An indoor control cabinet, 500 mm wide (512 with projections), 300 deep and 1,000 high, needs its left side, 600 a year. With x inward from outside, y back from the front and z up from the ground, it meets the back panel's rear face at y = 298.5, roof and floor flanges at z = 980 to 1,000 and 100 to 120, and front rails ending at x = 42 above and below a door opening from x = 45, z = 195 to 905; door hinges sit at x = 31 to 41.5 (420 N on the lower), M4 threads at x = 30, z = 144 and 972. The shut door's inner face lies at y = -18.5, its 10 mm foam strip must be squeezed to 7 mm, and air needs 4,000 mm² of outlet below z = 660, closed to a 12 mm finger.

Side, door post and sealing edge follow one another, so I fold them from a single 1.5 mm DC01 sheet, with no joint to weld or seal between them. A 25 mm rear flange laps the back panel for spot welds. In front, a 45 mm stile carries the hinges and ends in a lip 11.5 mm proud: 18.5 - 11.5 = 7 mm is left for the foam. Above and below the opening, lip and bend are cut away, so the flat stile butts against the rails.

Twelve louvres, 95 mm long at 24 mm pitch, let the air out. Each mouth is 4.5 mm deep, too narrow for the finger, and together they give about 12 x 88 x 4.5 = 4,750 mm². The highest ends at z = 542. A turret press forms them one by one with a small tool. Two 5.4 mm holes take M4 clinch nuts. The wall is powder coated with the shell.

CAD program (FreeCAD, mm):

```python
"""Left wall. Origin: the front corner on the floor. Rear flange, wall, stile and sealing lip are one sheet."""

import FreeCAD as App
import Part
from FreeCAD import Vector

WIDTH, DEPTH, HEIGHT = 500, 300, 1000
SHEET = 1.5
BEND = 2 * SHEET  # outside radius
STILE = 45
REAR_FLANGE = 25
OPENING_LOW, OPENING_HIGH, LIP = 195, 905, 11.5  # door opening and its sealing lip
LOUVRES, LOUVRE_PITCH, LOUVRE_LOW = 12, 24, 264  # the lowest one's open edge
LOUVRE_L, LOUVRE_W, LOUVRE_H = 95, 14, 6
LEAF_X = 195
LEAF_SCREW_PITCH = 50
LEAF_SCREW_Z = 144
STILE_NUT_X = LEAF_X + LEAF_SCREW_PITCH / 2
HEADER_SCREW_Z = 972
CLINCH = {4: (5.4, 7.9, 2), 5: (6.4, 8.7, 2), 6: (8.7, 11, 4)}  # shank, body, high


def prism(points, direction):
    """A polygon extruded along a vector."""
    return Part.Face(Part.makePolygon(points + points[:1])).extrude(direction)


def upright_edges(shape, corners):
    """The full-height edges that stand on the given corners."""
    middles = [Vector(x, y, HEIGHT / 2) for x, y in corners]
    return [e for e in shape.Edges if any((e.CenterOfMass - m).Length < 0.01 for m in middles)]


def louvre_hood():
    """A louvre's hood on the plane x = 0, open at z = 0, standing out toward -x."""
    half = LOUVRE_L / 2
    wedge = prism(
        [Vector(0, -half, 0), Vector(0, -half, LOUVRE_W), Vector(-LOUVRE_H, -half, 0)],
        Vector(0, LOUVRE_L, 0),
    )
    # a trapezium with sides at 45 degrees
    ramp = prism(
        [
            Vector(0, -half, 0),
            Vector(0, half, 0),
            Vector(-LOUVRE_H, half - LOUVRE_H, 0),
            Vector(-LOUVRE_H, LOUVRE_H - half, 0),
        ],
        Vector(0, 0, LOUVRE_W),
    )
    return wedge.common(ramp)


lip = STILE - SHEET
louvre_zs = [LOUVRE_LOW + k * LOUVRE_PITCH for k in range(LOUVRES)]

section = [
    (REAR_FLANGE, DEPTH),
    (0, DEPTH),
    (0, 0),
    (lip, 0),
    (lip, -LIP),
    (STILE, -LIP),
    (STILE, SHEET),
    (SHEET, SHEET),
    (SHEET, DEPTH - SHEET),
    (REAR_FLANGE, DEPTH - SHEET),
]
wall = prism([Vector(x, y, 0) for x, y in section], Vector(0, 0, HEIGHT))
outside = [(0, DEPTH), (0, 0), (STILE, SHEET)]
inside = [(SHEET, DEPTH - SHEET), (SHEET, SHEET), (lip, 0)]
wall = wall.makeFillet(BEND, upright_edges(wall, outside))
wall = wall.makeFillet(BEND - SHEET, upright_edges(wall, inside))

# the lip runs only along the door opening
for low, high in ((0, OPENING_LOW), (OPENING_HIGH, HEIGHT)):
    wall = wall.cut(Part.makeBox(BEND + 1, LIP + SHEET + 2, high - low, Vector(STILE - BEND, -LIP - 1, low)))

hood = louvre_hood()
wall = wall.fuse([hood.translated(Vector(0, DEPTH / 2, z)) for z in louvre_zs]).removeSplitter()
wall = wall.cut([hood.translated(Vector(SHEET, DEPTH / 2, z)) for z in louvre_zs])

# clinch nuts for flap hinge and header
for z in (LEAF_SCREW_Z, HEADER_SCREW_Z):
    wall = wall.cut(
        Part.makeCylinder(CLINCH[4][0] / 2, SHEET, Vector(WIDTH / 2 - STILE_NUT_X, 0, z), Vector(0, 1, 0))
    )

result = wall.removeSplitter()
Part.show(result)
```
